- Carries a limit switch under a plate, beside a turning cam, and lets it be set in two directions.
- The plate is 10 thick and has a slot 3.4 wide, 41.5 between end centres, counterbored from above 6.5 wide and 3.4 deep. When the switch is set, only the slot's top can be reached.
- Along the slot the switch is set at up to 9.3 from the slot's middle, and needs about 1 either way from there. Across it, toward the cam, its click point scatters by ± 0.8, and the setting must cover that.
- Switch: 6.4 thick, with two holes 9.5 apart for M2 screws 10 long. Its broad side lies 9 below the plate.
- Load: a few newtons from the switch's roller.
- Needed: 240 a year, for a clean room without paint or zinc.

The difficulty is clamping from above while the post moves both ways. Threads in the post would fix it across the slot. Instead, two cross slots, 3.4 wide, let M3 screws shift ± 1.2, which covers the ± 0.8 scatter. Under each slot runs a channel 5.7 wide and 5 deep. A 5.5 mm nut slides in it but cannot turn, so one key from above is enough.

The post is 30 x 10 x 9. The screws stand 20 apart, so the post can stand up to 10.75 from the middle of the plate's slot. At 9.3 that leaves 1.45 for setting. Above the channels 4 mm of metal is clamped. An M3 x 14 screw ends 1.6 above the lower face and stays clear of the switch.

Two M2 threads, 9.5 apart, run right through; the switch's screws use 3.6 of them. The load is slight, so 6061 is enough. It is milled and anodised.

CAD program (build123d, mm):

```python
"""Switch post."""

from build123d import *

CLEAR = {2: 2.4, 3: 3.4, 4: 4.5, 5: 5.5, 6: 6.6, 8: 9}
LIFT_Z = 150
SWITCH_PITCH = 9.5
POST_Z, POST_L, POST_W, POST_SCREWS = 141, 30, 10, 20
POST_SET, POST_CHANNEL = 1.2, (5.7, 5)  # cross slots set the switch's depth this far either way; under each a channel keeps the nut from turning: wide, deep
LOW = (Align.CENTER, Align.CENTER, Align.MIN)


def post_slots():
    with BuildSketch() as slots:
        with GridLocations(POST_SCREWS, 0, 2, 1):
            SlotCenterToCenter(2 * POST_SET, CLEAR[3], rotation=90)
    return slots.sketch


with BuildPart() as post:
    Box(POST_L, POST_W, LIFT_Z - POST_Z, align=LOW)
    extrude(post_slots(), LIFT_Z - POST_Z, mode=Mode.SUBTRACT)
    with GridLocations(POST_SCREWS, 0, 2, 1):
        Box(POST_CHANNEL[0], POST_W, POST_CHANNEL[1], align=LOW, mode=Mode.SUBTRACT)
    with GridLocations(SWITCH_PITCH, 0, 2, 1):
        Hole(1)

result = post.part
```
